Four 40 mm propellers turn at (±26.5, ±26.5) mm from the centre of a 37 g indoor quadcopter, and this piece keeps walls and furniture off them. It rests on four soft grommets, 4.6 mm across, whose tops are the height datum; M2 screws pass up through them at 18 mm from the centre on both axes, and on top of it press three round feet of 4.4 mm and, at the rear, a nut 4 mm across flats, with about 2 N each. The blade tips pass some 3 mm above the datum. Nothing can strike from the side of the central circuit board. The craft may measure 110 mm square at most, brushes against walls in use and may fall 1 m onto an edge, 0.36 J in all. We need 200 a year.

I sinter it in nylon, lying flat so the rings stay round. The rings are 43 mm inside, which leaves the tips 1.5 mm. The outer wall is 1.1 mm thick and 5 mm high, covering the tips' path, with a rounded lip 1.7 mm wide to stiffen it. Over the lips it measures 99.4 mm.

Where the rings face the board they drop to 2.8 mm to save mass. Concave bridges 1.6 mm thick join neighbouring rings outside. Inside, four lugs 1.4 mm thick with 2.2 mm holes sit on the grommets. Each has a flat seat, 4.8 mm across, for the foot or nut, and its arms rise beside it to 2.4 mm.

With no spokes, the guard is a soft bumper. A few newtons from the side bring a ring to its blades, and by estimate an edge yields from 6 N up or down. It takes a brush, but a 1 m fall on an edge can leave it bent.

The model, in CadQuery:

```python
"""Guard."""

import math
import cadquery as cq

MOTOR_PITCH = 53  # 75 on the diagonal
POST_PITCH = 25.5  # standard whoop board square, turned 45 degrees
ARM = MOTOR_PITCH / 2
POST_R = POST_PITCH / math.sqrt(2)
POST_HOLE = 2.2  # M2
LEAD_IN = 0.3  # at the mouths that the screws enter
RING_D, GUARD_WALL, GUARD_H = 43, 1.1, 5
LIP_W, LIP_H, LIP_INNER_R, LIP_OUTER_R = 1.7, 2, 0.9, 0.6
BRIDGE_R, BRIDGE_T, BRIDGE_FACE_R = 7, 1.6, 7.5  # the bridges are thick all the way down
INNER_H, INNER_EDGE_R = 2.8, 0.35  # the rings are low where they face the board
RAMP_FROM, RAMP_TO, RAMP_H = 30.5, 33, 4
LUG_D, LUG_T, LUG_ARM_W, LUG_HOLE, LUG_FILLET = 4.8, 1.4, 1.8, POST_HOLE, 1
LUG_SEAT_D, LUG_RISE_D, LUG_ARM_H = 5, 7, 2.4  # beside the seat, the arms rise toward the rings


def polar(radius, angle):
    return (radius * math.cos(math.radians(angle)), radius * math.sin(math.radians(angle)))


POSTS = [polar(POST_R, a) for a in (180, 270, 0, 90)]  # right, front, left, rear


def discs(radius, height):
    """A disc round each of the four motors."""
    return cq.Workplane("XY").rarray(MOTOR_PITCH, MOTOR_PITCH, 2, 2).circle(radius).extrude(height)


def at_arm_side(edge):
    """Whether an upright edge lies on the side of a lug's arm."""
    center = edge.Center()
    offset = max(abs(center.x), abs(center.y)) - POST_R
    return abs(abs(offset) - LUG_ARM_W / 2) < 1e-3


inner, middle = RING_D / 2, (RING_D + GUARD_WALL) / 2
meet = math.degrees(math.acos(ARM / (middle + BRIDGE_R)))  # where a bridge runs into a ring
bridge = ARM + (middle + BRIDGE_R) * math.sin(math.radians(meet))
swell = LIP_W - GUARD_WALL

ramp = (
    cq.Workplane("XZ")
    .polyline([(0, 0), (bridge, 0), (bridge, RAMP_H), (RAMP_TO, RAMP_H), (RAMP_FROM, INNER_H), (0, INNER_H)])
    .close()
    .revolve(360, (0, 0, 0), (0, 1, 0))
)
low_rings = (
    discs(inner + GUARD_WALL, RAMP_H)
    .cut(discs(inner, RAMP_H))
    .intersect(ramp)
    .faces("|Z")
    .faces(">Z[1]")
    .edges()
    .filter(lambda edge: edge.Length() > 2 * GUARD_WALL)
    .fillet(INNER_EDGE_R)
)

# Bumper: one lipped wall round the outside of all four rings
outward = cq.Vector(*polar(1, meet - 90))
start = cq.Vector(ARM, ARM) + outward * middle
start_r, start_angle = start.Length, math.degrees(math.atan2(start.y, start.x))
path = cq.Workplane("XY").moveTo(start.x, start.y)
for turn in range(0, 360, 90):
    path = path.threePointArc(
        polar(ARM * math.sqrt(2) + middle, turn + 45), polar(start_r, turn + 90 - start_angle)
    ).threePointArc(polar(bridge - BRIDGE_R, turn + 90), polar(start_r, turn + 90 + start_angle))
path = path.close()

guard = (
    cq.Workplane(cq.Plane(start - outward * (GUARD_WALL / 2), outward, outward.cross(cq.Vector(0, 0, 1))))
    .moveTo(0, 0)
    .lineTo(GUARD_WALL, 0)
    .lineTo(GUARD_WALL, GUARD_H - LIP_H)
    .lineTo(LIP_W, GUARD_H - LIP_H + swell)
    .lineTo(LIP_W, GUARD_H - LIP_OUTER_R)
    .tangentArcPoint((LIP_W - LIP_OUTER_R, GUARD_H), relative=False)
    .lineTo(LIP_INNER_R, GUARD_H)
    .tangentArcPoint((0, GUARD_H - LIP_INNER_R), relative=False)
    .close()
    .sweep(path)
)

bridge_h = GUARD_H - LIP_H + swell
bridge_faces = (
    cq.Workplane("XY")
    .polarArray(bridge - BRIDGE_R - GUARD_WALL / 2 + BRIDGE_T + BRIDGE_FACE_R, 0, 360, 4)
    .circle(BRIDGE_FACE_R)
    .extrude(bridge_h)
)
bridges = (
    cq.Workplane("XY")
    .polarArray(bridge, 0, 360, 4)
    .circle(BRIDGE_R)
    .extrude(bridge_h)
    .cut(bridge_faces)
    .intersect(cq.Workplane("XY").circle(bridge - BRIDGE_R / 2).extrude(bridge_h))
)

# Lugs: an eye on each post, with an arm to the ring on either side
lugs = (
    cq.Workplane("XY")
    .polarArray(POST_R, 0, 360, 4)
    .rect(LUG_ARM_W, 2 * (MOTOR_PITCH - RING_D))
    .extrude(LUG_ARM_H)
    .union(cq.Workplane("XY").pushPoints(POSTS).circle(LUG_D / 2).extrude(LUG_ARM_H))
    .union(discs(inner + GUARD_WALL, LUG_ARM_H))
    .edges("|Z")
    .filter(at_arm_side)
    .fillet(LUG_FILLET)
    .cut(discs(middle, LUG_ARM_H))
    .intersect(cq.Workplane("XY").circle(RAMP_FROM - 5).extrude(LUG_ARM_H))
)

guard = guard.union(low_rings).union(bridges).union(lugs)
for x, y in POSTS:
    guard = guard.cut(
        cq.Workplane(obj=cq.Solid.makeCone(LUG_SEAT_D / 2, LUG_RISE_D / 2, LUG_ARM_H - LUG_T, cq.Vector(x, y, LUG_T)))
    )
# The screws enter from below
guard = (
    guard.copyWorkplane(cq.Workplane("YX"))
    .pushPoints(POSTS)
    .cskHole(LUG_HOLE, LUG_HOLE + 2 * LEAD_IN, 90)
)

result = guard
```
